At the front of a hoist's boom, a rope pulley turns beside the tube on this pin. From the boom's centre line, the tube's outer faces lie at 40 mm to each side; its walls are 5 mm thick with 20.2 mm holes. The pulley's 20 mm bearing is centred at 56 mm, and its stack of spacer and washers ends at 64 mm. A sheet cover leaves room out to 92 mm on both sides. The rope turns through a right angle and can pull with 2,750 N. The pin must come out for a pulley change, with the cover lifted off and access from the sides only. The yearly need is 40.

The rope pulls in two directions at once, so the pin carries 2,750 x √2 = 3,900 N. The pulley sits 18.5 mm outside the middle of the tube's near wall, which bends the pin with 72 N m. At 20 mm diameter that is 92 MPa, low enough for free-cutting 303 stainless, which needs no plating in the bearing.

The pin runs through both walls of the tube, which hold it as a pair 75 mm apart. Its shank is 19.96 mm, to slide through bearing and holes by hand.

A 28 mm head, 4 mm thick, keeps the pulley stack on. The other end comes level with the far wall and has an M8 thread 16 mm deep, so a screw and a wide washer hold it. Head and shank are turned from one bar.

The part in build123d (millimetres):

```python
"""Boom pin. The head's underside is z = 0."""

import math
from build123d import *

PITCH = {3: 0.5, 4: 0.7, 5: 0.8, 6: 1, 8: 1.25, 10: 1.5, 12: 1.75, 16: 2}  # ISO 261
LEAD_IN = 0.5
AXLE_D = 20
MAST = (160, 80, 5)
ROPE_Y = 56
SHEAVE_W = 15
DOWN = (Align.CENTER, Align.CENTER, Align.MAX)
CUT = Mode.SUBTRACT
ORIGIN = [(0, 0)]


def facing(at, z, x=None):
    """A place whose z points that way."""
    return Location(Plane(origin=at, z_dir=z, x_dir=x))


def mouths(face, level, spots):
    """Places on a face such as "+X"; spots are the two other coordinates, in the order x, y, z."""
    k = "XYZ".index(face[1])
    out = [int(face[0] + "1") * (i == k) for i in range(3)]
    return [facing((*p[:k], level, *p[k:]), out) for p in spots]


def drill(face, level, spots, d, depth):
    with Locations(*mouths(face, level, spots)):
        Cylinder(d / 2, depth, align=DOWN, mode=CUT)


def tap(face, level, spots, d, depth):
    """Blind threads, drilled three pitches deeper."""
    drill(face, level, spots, round(d - PITCH[d], 1), depth + 3 * PITCH[d])
    drill(face, level, spots, d, depth)


def path(points, radii, closed=False):
    """Straights through the points, with an arc of its radius at each corner."""
    points, stops, edges = [Vector(p) for p in points], [], []
    for k, (p, r) in enumerate(zip(points, radii)):
        if not r:
            stops.append((p, None, p))
            continue
        a, b = (points[k - 1] - p).normalized(), (points[(k + 1) % len(points)] - p).normalized()
        half = math.radians(a.get_angle(b)) / 2
        stops.append((p + a * (r / math.tan(half)), p + (a + b).normalized() * (r / math.sin(half) - r), p + b * (r / math.tan(half))))
    for k, (start, middle, end) in enumerate(stops):
        if middle is not None:
            edges.append(Edge.make_three_point_arc(start, middle, end))
        following = stops[(k + 1) % len(stops)][0]
        if (closed or k + 1 < len(stops)) and (following - end).length > 1e-6:
            edges.append(Edge.make_line(end, following))
    return Wire(edges)


def rounded(*corners):
    """A face from corners (x, y) or (x, y, radius)."""
    turn = sum(a[0] * b[1] - a[1] * b[0] for a, b in zip(corners, corners[1:] + corners[:1]))
    corners = corners if turn > 0 else corners[::-1]
    return Face(path([c[:2] for c in corners], [c[2] if len(c) > 2 else 0 for c in corners], closed=True))


def lathe(*profile, mode=Mode.ADD):
    """Revolves corners (diameter, z) or (diameter, z, radius) about Z."""
    revolve(Plane.XZ * rounded(*[(c[0] / 2, *c[1:]) for c in profile]), Axis.Z, mode=mode)


SHEAVE_OUT = ROPE_Y + SHEAVE_W / 2 + LEAD_IN
length = SHEAVE_OUT + MAST[1] / 2

d = AXLE_D - 0.04
with BuildPart() as pin:
    lathe((0, -length), (d - 2, -length), (d, 1 - length), (d, 0), (28, 0), (28, 3), (26, 4), (0, 4))
    tap("-Z", -length, ORIGIN, 8, 16)

result = pin.part
```
